A motor sticks out of the side of a robot's shoulder post, and this cover hides it and its plugs. Datum: shoulder axis, y up, z outward.

The post's face is at z 17, with M3 threads at x −29.5 (y −43 and −108) and x 50.5 (y −47 and −108). The motor is 60 mm square, centred at x 6, y −79, and ends at z 71. Its plugs reach x 43.

Above it, a gear 95 mm across sits on the shoulder axis; its screw heads reach z 43. Beyond z 54 the upper arm's hub, 42.5 mm in radius, turns on the same axis and must never touch the cover. Nor may the arm itself, which leaves the hub 64 mm wide and there dips to 17.5° below level toward +x and 23.5° toward −x.

The whole post turns about its upright axis (x 0, z 0), past a second motor whose near side stands 86.7 mm from that axis, up to y −73. Screw heads on the post's foot reach y −115, under the cover.

It sees knocks from students, no other load. Dry room. 200 a year for five years.

A thousand covers over five years justify a mould, so this is ABS with a 2.2 mm wall and 1° of draft (half a degree in the screws' notches and holes), painted.

The shape follows what lies beneath. A broad lower part rises to z 51. From there a narrower crown goes on to z 74.5, over the motor's end. Its corners beside the hub are cut back for the arm, and its side toward +x slopes for the second motor; each leaves about 1.2 mm. Its ceiling clears the motor by 1.3 mm, but by only 0.6 mm where it slopes down near the lower edge.

Two round cuts share the shoulder axis. One, 97 mm across, lets the cover sit round the gear. The other, about 44 mm in radius, leaves at least 1.4 mm round the arm's turning hub.

The screw heads sit at z 41, down in notches that open outward, so the mould needs no slides for them. Each M3 × 30 then has 6 mm in the post's thread. Inside corners are rounded, and the ceiling slopes down under the step along the lower edge, so that the wall doesn't thin there. It does thicken elsewhere: to 2.9 mm on the crown's sloping side, 3.7 mm just above the step and about 4 mm round the screws. Sinks may show outside at these places, so look for them on the first mouldings, before any are painted.

CAD program (CadQuery, mm):

```python
"""Turret motor cap."""

import math
import cadquery as cq

DRAFT = 1
WALL = 2.2
NOTCH = 6.6
BLEND, SHUT_DRAFT = WALL / 2, 4  # covers: radius of inside corners, and the lean of a window's edges, where the mould's halves shut
CLEAR = {3: 3.4, 4: 4.5, 5: 5.5, 6: 6.6, 8: 9}


def polar(r, angle, about=(0, 0)):
    return about[0] + r * math.cos(math.radians(angle)), about[1] + r * math.sin(math.radians(angle))


R2_FLANGE_D, R2_RING_TOP = 95, 23
TURRET_HALF = 17
TURRET_LEFT = -33.5
TURRET_RIGHT = 56
TURRET_SCREWS = [(-29.5, -43), (-29.5, -108), (50.5, -47), (50.5, -108)]
CAP_LEFT, CAP_LOW, CAP_STEP, CAP_FACE, CAP_HEADS, CAP_EDGE = TURRET_LEFT - 0.5, -114, 51, 74.5, 41, 5.5
CAP_LIP, CAP_LIP_STEP, CAP_LIP_ENDS = -105.5, 1.5, (-25, 34)
HUB_R = 42.5


def outline(*corners):
    """A polygon through (x, y) or (x, y, radius) corners."""
    shape = cq.Sketch().polygon([c[:2] for c in corners + corners[:1]])
    for x, y, r in [c for c in corners if len(c) > 2 and c[2]]:
        shape.reset().vertices(cq.selectors.NearestToPointSelector((x, y, 0))).fillet(r)
    return shape.reset()


def oblong(x0, x1, y0, y1, r=0):
    return outline((x0, y0, r), (x1, y0, r), (x1, y1, r), (x0, y1, r))


def disc(d, at=(0, 0)):
    return cq.Sketch().push([at]).circle(d / 2).reset()


def inset(sketch, by):
    return cq.Sketch().face(sketch.reset().wires().val().offset2D(-by)[0])


def drawn(sketch, start, end, draft=0, edge=0):
    """The sketch extruded along z from start to end, narrowing by the draft, with the far edge rounded."""
    part = cq.Workplane("XY").placeSketch(sketch).extrude(abs(end - start), taper=draft)
    if edge:
        part = part.faces(">Z").edges().fillet(edge)
    if end < start:
        part = part.mirror("XY")
    return part.translate((0, 0, start))


def lofted(*levels):
    """A ruled loft through (z, sketch) levels."""
    return cq.Workplane("XY").placeSketch(*[sketch.moved(cq.Location((0, 0, z))) for z, sketch in levels]).loft(ruled=True)


def notch(at, angle, d):
    """A round-ended notch that runs outward from a screw."""
    return cq.Sketch().push([polar(10, angle, at)]).slot(20, d, angle).reset()


def cut_blended(body, tool, radius):
    """Cuts the tool away and rounds the seams it leaves, but for those in the part's end faces at the lowest and highest z."""
    old = cq.Compound.makeCompound(body.edges().vals() + tool.edges().vals())
    body = body.cut(tool)
    span = body.val().BoundingBox()
    seams = []
    for e in body.edges().vals():
        middle = e.positionAt(0.5)
        if span.zmin + 0.1 < middle.z < span.zmax - 0.1 and old.distance(cq.Vertex.makeVertex(*middle.toTuple())) > 1e-3:
            seams.append(e)
    return body.newObject(seams).fillet(radius) if seams else body


def notched(outer, room, screws, rim, heads, far):
    """Outside and room of a cover that opens at z = rim, with a boss, a notch down to the head and a hole for each (place, notch angle) of its M3 screws."""
    below, spread = rim - math.copysign(2, far - rim), 2 * abs(far - heads) * math.tan(math.radians(DRAFT / 2))
    for at, angle in screws:
        room = room.cut(drawn(notch(at, angle, NOTCH + 3.4 + spread), far, below, DRAFT / 2))
        outer = outer.cut(drawn(notch(at, angle, NOTCH + spread), far, heads, DRAFT / 2))
    for at, _ in screws:
        room = room.union(drawn(disc(CLEAR[3] + 0.4, at), below, heads, 0.5))
    return outer, room


CAP_NOTCHES, CAP_HUB_R = list(zip(TURRET_SCREWS, (180, 225, 20, -45))), HUB_R + 2


def cap_plan():
    return outline((CAP_LEFT, CAP_LOW, 5), (TURRET_RIGHT, CAP_LOW, 5), (TURRET_RIGHT, -45, 5), (41, -30), (CAP_LEFT, -36, 4))


def crown_plan(by, top=False):
    """The part of the cap that stands over the motor's end, at its foot or its top."""
    x, y = (45, -57) if top else (TURRET_RIGHT, -65)
    return inset(outline((CAP_LEFT, CAP_LOW, 10), (x, CAP_LOW, 10), (x, y, 10), (24.5, -41, 10), (-7.5, -41, 10), (CAP_LEFT, -58.5, 10)), by + (1.2 if top else 0.8))


def turret_cap_outside():
    return (
        lofted((CAP_STEP, crown_plan(0)), (CAP_FACE, crown_plan(0, True)))
        .faces(">Z").edges().fillet(CAP_EDGE)
        .cut(drawn(oblong(CAP_LEFT - 5, TURRET_RIGHT + 5, CAP_LOW - 5, CAP_LIP), CAP_FACE + 1, CAP_FACE - CAP_LIP_STEP, DRAFT))  # step down to the lip
        .union(drawn(oblong(*CAP_LIP_ENDS, CAP_LOW + 0.7, CAP_LIP + 3, 3), CAP_STEP - 1, CAP_FACE - CAP_LIP_STEP, DRAFT))
        .union(drawn(cap_plan(), TURRET_HALF, CAP_STEP, DRAFT))
        .cut(drawn(disc(2 * CAP_HUB_R), 90, 0, DRAFT))  # round the hub
    )


def turret_cap_room():
    """Its corners are rounded, and its ceiling slopes down under the lip."""
    shoulder, ceiling, under_lip = CAP_STEP - WALL, CAP_FACE - WALL, CAP_FACE - CAP_LIP_STEP - WALL
    slope = outline((CAP_LOW, under_lip), (CAP_LIP + WALL, under_lip, 6), (CAP_LIP + WALL + 3 * CAP_LIP_STEP, ceiling, 6), (0, ceiling), (0, 90), (CAP_LOW, 90))  # in (y, z)

    plan = inset(cap_plan(), WALL).circle(CAP_HUB_R + 1, mode="s")
    for at, angle in CAP_NOTCHES:
        plan.push([polar(10, angle, at)]).slot(20, NOTCH + 3.2, angle, mode="s").reset()
    plan = inset(inset(plan, 2), -2)

    room = lofted((shoulder - 2, crown_plan(WALL - 0.1)), (shoulder, crown_plan(WALL)), (ceiling, crown_plan(WALL, True)))
    room = room.cut(cq.Workplane("YZ", origin=(CAP_LEFT, 0, 0)).placeSketch(slope).extrude(TURRET_RIGHT - CAP_LEFT))
    room = room.edges(cq.selectors.NearestToPointSelector((5, CAP_LOW, under_lip))).fillet(3)  # it runs all round the ceiling
    for tool in drawn(disc(2 * (CAP_HUB_R + WALL) + 0.2), 90, 0, DRAFT), *[drawn(notch(at, angle, 12), CAP_FACE + 1, TURRET_HALF, DRAFT) for at, angle in CAP_NOTCHES]:
        room = cut_blended(room, tool, 1.5)  # round the hub, then the bosses
    return room.union(drawn(plan, TURRET_HALF - 1, shoulder, DRAFT, BLEND))


def turret_cap_form():
    return notched(turret_cap_outside(), turret_cap_room(), CAP_NOTCHES, TURRET_HALF, CAP_HEADS, CAP_FACE + 1)


def turret_cap_window():
    """Round the gear on the shoulder axis."""
    return drawn(disc(R2_FLANGE_D + 2.2), TURRET_HALF - 1, TURRET_HALF + R2_RING_TOP + 4, SHUT_DRAFT)


outside, hollow = turret_cap_form()
result = outside.cut(hollow).cut(turret_cap_window())
```
